- Closes the rear end of a track frame and carries the plate that holds the travel drive.
- Datum: sprocket axis, in the track's middle plane.
- Frame end: an inverted U, 135 mm to each side, from 156 below to 144 above. Its walls are 8 mm thick.
- A motor guard meets the rear face from 68 to 180 mm inboard, 156 mm above and below.
- The drive plate stands square to the rear face, 66 to 86 mm inboard, with two tongues 20 mm wide, 132 above and below.
- Four hoses pass between drive plate and inner wall. Their largest fitting is 27 mm across flats, and rubber edging takes 2 mm all round.
- The chain, 129 mm wide and centred, has its rails 178 mm below. A stone may lift it 60 mm.
- Load: 8,330 N m about the axis and 40 kN of chain pull.
- Yearly need: 300.

One laser-cut plate of S355, 20 mm thick, joins frame, guard and drive plate. If the tongues alone took the torque, each would see 8,330 / 0.180 = 46 kN, so the drive plate is also welded along its height. The square openings are 20.4 mm, enough to set the plate in place before welding. They sit 90 mm above and below the axis. At 132 mm the lower one would cut 0.2 mm into the chain's arch and be open on its outer side; at 90 mm it keeps 13 mm of steel to the arch and 8 mm to the hose slot. The upper one matches it, because the same drive plate serves both track frames and stands upside down in the left one. The drive plate's designer is asked to move both tongues from 132 to 90 mm.

At the top and outer side the bulkhead stands 4 mm proud of the frame, which gives a fillet weld a ledge.

Only 41 mm is free between drive plate and wall. The hose slot takes 36 mm of it and is 160 mm high. Inside the edging 32 mm remains, and the 27 mm hexagon needs 31.2 mm across its corners.

An arch 132 mm wide and 45 mm high is cut into the lower edge. It leaves 67 mm over the rails; a straight edge would leave 22 mm and catch the lifted chain.

The part in build123d (millimetres):

```python
"""Rear bulkhead. Closes the beam and the guard; x outward, y up from the sprocket's axis."""

from build123d import *

SPROCKET_Z = 268
BEAM_W = 270
BEAM_TOP = 412
HOSE_WINDOW_R = 15
BULKHEAD_T, BULKHEAD_LIP, BULKHEAD_R = 20, 4, 10
ARCH_W, ARCH_H = 132, 45  # in the bulkhead's lower edge, for a chain that a stone lifts
TENON_W, TENON_RISE, TENON_PLAY = 20, 90, 0.4  # two set the drive plate on the bulkhead; the lower one clears the chain's arch
HOSE_SLOT_S, HOSE_SLOT_W, HOSE_SLOT_H = -107, 36, 160
DRIVE_PLATE_S, DRIVE_PLATE_T, DRIVE_PLATE_R = -68, 20, 148
DRIVE_SEAT_DEEP = 2
DRIVE_BACK_S = DRIVE_PLATE_S + DRIVE_SEAT_DEEP - DRIVE_PLATE_T
GUARD_T, GUARD_S = 8, -180
WAYS = (1, -1)

guard, top, outer = DRIVE_PLATE_R + GUARD_T, BEAM_TOP + BULKHEAD_LIP - SPROCKET_Z, BEAM_W / 2 + BULKHEAD_LIP
with BuildPart() as plate:
    with BuildSketch() as outline:
        Polygon((GUARD_S, -guard), (outer, -guard), (outer, top), (DRIVE_PLATE_S + BULKHEAD_R, top), (DRIVE_PLATE_S, guard), (GUARD_S, guard), align=None)
        fillet(outline.vertices().group_by(Axis.X)[-1].sort_by(Axis.Y)[-1], BULKHEAD_R)
        with Locations((HOSE_SLOT_S, 0)):
            RectangleRounded(HOSE_SLOT_W, HOSE_SLOT_H, HOSE_WINDOW_R, mode=Mode.SUBTRACT)
        with Locations((0, -guard)):
            RectangleRounded(ARCH_W, 2 * ARCH_H, BULKHEAD_R, mode=Mode.SUBTRACT)
        with Locations(*[(DRIVE_BACK_S + DRIVE_PLATE_T / 2, way * TENON_RISE) for way in WAYS]):
            Rectangle(DRIVE_PLATE_T + TENON_PLAY, TENON_W + TENON_PLAY, mode=Mode.SUBTRACT)
    extrude(amount=BULKHEAD_T)

result = plate.part
```
